Loose sand gives a smooth metal wheel little grip. This part is the cleat that stands on the rim of a test rover's wheel and digs in. A wheel has 18 of them, and a year's rovers take 216.

- The rim is 200 mm across and 110 mm wide.
- At each station it has four 3.2 mm holes in a row across its width, 18 and 40 mm to each side of the middle. M3 screws or 3 mm rivets pass through them.
- The cleat should bite at least 15 mm deep, over the rim's whole width.
- In the worst case one cleat takes the wheel's full 12 N m, from either direction.
- It scrapes on sand and rock, and must be replaceable singly.

At 216 a year the cleat has to be quick to make, and a bent angle is about the simplest shape that does the job. It is laser-cut from 1.52 mm 5052 sheet and bent once.

The blade stands 17 mm high and 110 mm long. With all 12 N m on one blade, its tip sees 103 N (12 / 0.117). Spread along the blade, that bends the root at 38 MPa (103 × 15.5 / 42.4). A rock that catches one corner loads it far harder, and there I accept a bent blade, since each comes off singly.

The foot is 14 mm wide and reaches 5.5 mm past the holes on one side and 8.5 mm on the other, where the blade stands. It is flat and the rim is round, so it bears along the row of holes and stands 0.15 mm clear at the short edge (5.5² / 200). Pushed toward the short side, it has only half a fastener's head as its lever, some 2.8 mm, and pries with about 156 N on each (103 × 17 / 2.8 / 4). A 3 mm aluminium rivet holds over twice that. Four 3.2 mm holes match the rim.

The part in CadQuery (millimetres):

```python
"""Grouser. It stands on the rim with x pointing away from the axle."""

import cadquery as cq

rim_w = 110
grouser_h, grouser_t, grouser_back, grouser_toe = 17, 1.52, 8.5, 5.5
rim_holes, rivet_hole = (18, 40), 3.2

t = grouser_t
grouser = (
    cq.Workplane("XY")
    .moveTo(0, -grouser_toe)
    .lineTo(t, -grouser_toe)
    .lineTo(t, grouser_back - 2 * t)
    .tangentArcPoint((2 * t, grouser_back - t), relative=False)
    .lineTo(grouser_h, grouser_back - t)
    .lineTo(grouser_h, grouser_back)
    .lineTo(2 * t, grouser_back)
    .tangentArcPoint((0, grouser_back - 2 * t), relative=False)
    .close()
    .extrude(rim_w / 2, both=True)
)
grouser = (
    grouser.copyWorkplane(cq.Workplane("YZ"))
    .pushPoints([(0, s * z) for z in rim_holes for s in (-1, 1)])
    .circle(rivet_hole / 2)
    .cutBlind(t)
)

result = grouser
```
